- The load-bearing side of a bathroom wall cabinet, needed left and right: 40,000 a year.
- Datum: inner face, rear edge, mid-height.
- It stands 429 mm high between base and crown. Its front edge is glued to a post 97 mm from the rear.
- At both ends: two connector bolts, 22.5 and 74.5 mm from the rear and 9 mm in from the inner face, up to 7.5 mm across. Each is locked from inside by a cam 15 mm across and 13 mm deep, centred 24 mm from the end. A 6 mm dowel between them, at 48.5 mm, enters 16 mm.
- Rear edge: a hanger plate centred 128 mm up and 9 mm from the inner face, with 3 x 20 screws 16 mm above and below. The wall screw's head (8 mm) moves 9 mm behind it and reaches 4.6 mm in.
- A thin back is screwed on at heights -144, 0 and 88 mm.
- Shelf pins, 5 mm, enter 7.5 mm in line with the bolts, at heights 0 and ±64 mm.
- Loads: 150 N at the hanger, 25 N from the shelf. Damp air.

One panel can serve both sides if it works upside down, so everything at the top is repeated at the bottom. That costs a few extra holes and saves a second part.

It is 18 mm moisture-resistant MDF, for the damp air, sawn, bored and painted. The thickness puts the connector bolts in the middle of the edge and leaves 4.5 mm of board under the 13.5 mm deep cam pockets. The pockets are 15.2 mm across, 24 mm from each end, and 8 mm holes lead the bolts in. Dowel holes are 18 mm deep, 2 mm more than the dowel needs.

For the wall screw's head, the rear edge has a slot 10 mm wide, 19 mm long and 5 mm deep, with 4 mm of board on each side. The hanger's pilot holes lie beyond its ends. At the lower end, the spare outer hanger pilot takes a back screw.

Shelf holes are 9.5 mm deep and stop 8.5 mm short of the outer face.

CAD program (CadQuery, mm):

```python
"""Side panel. Inner face at x = 0. Both ends are alike, so that it serves left and right."""

import cadquery as cq

HEIGHT = 483
BOARD = 15
BODY_D = 123
CROWN_H = 24
BODY_H = HEIGHT - 2 * BOARD - CROWN_H
POST = 26
PANEL = 18
PANEL_D = BODY_D - POST
PILOT = 2.1
DOWEL = 6
DOWEL_L = 25
DOWEL_SHORT = 9  # what enters the face of base or crown
CAM_D = 15
CAM_H = 13
CAM_REACH = 24
CAM_BORE = 8
DOWEL_Y, CAM_SPREAD = -PANEL_D / 2, 26
CAM_Y = (DOWEL_Y - CAM_SPREAD, DOWEL_Y + CAM_SPREAD)
SHELF_ROWS = (-64, 0, 64)
SUPPORT_D = 5
HANGER_PITCH = 32
HANGER_UP = 128
KEY_RISE = 9
KEY_ROOM = 10
KEY_DEEP = 5
HANGER_ROWS = (HANGER_UP - HANGER_PITCH / 2, HANGER_UP + HANGER_PITCH / 2)
SIDE_SCREWS = (-HANGER_ROWS[1], 0, 88)
PLAY = 0.2


def bore(body, plane, d, depth, mouths):
    """Flat-bottomed holes in the body, depth measured along the plane's normal."""
    return body.copyWorkplane(plane).pushPoints(mouths).circle(d / 2).cutBlind(depth)


inner = cq.Workplane("YZ")
back = cq.Workplane("XZ")

panel = cq.Workplane("XY", origin=(-PANEL / 2, -PANEL_D / 2, 0)).box(PANEL, PANEL_D, BODY_H)

for s in (-1, 1):
    end = s * BODY_H / 2
    end_face = cq.Workplane("XY", origin=(0, 0, end))
    panel = bore(panel, inner, CAM_D + PLAY, -(CAM_H + 0.5), [(y, end - s * CAM_REACH) for y in CAM_Y])
    panel = bore(panel, end_face, CAM_BORE, -s * CAM_REACH, [(-PANEL / 2, y) for y in CAM_Y])
    panel = bore(panel, end_face, DOWEL, -s * (DOWEL_L - DOWEL_SHORT + 2), [(-PANEL / 2, DOWEL_Y)])
    panel = bore(panel, back, PILOT, 20, [(-PANEL / 2, s * z) for z in HANGER_ROWS])

panel = bore(panel, back, PILOT, 14, [(-PANEL / 2, z) for z in (-SIDE_SCREWS[2], *SIDE_SCREWS[1:])])

# room for the wall screw's head
panel = (
    panel.copyWorkplane(back)
    .pushPoints([(-PANEL / 2, -HANGER_UP), (-PANEL / 2, HANGER_UP)])
    .slot2D(KEY_RISE + KEY_ROOM, KEY_ROOM, 90)
    .cutBlind(KEY_DEEP)
)
panel = bore(panel, inner, SUPPORT_D, -9.5, [(y, z) for y in CAM_Y for z in SHELF_ROWS])

result = panel
```
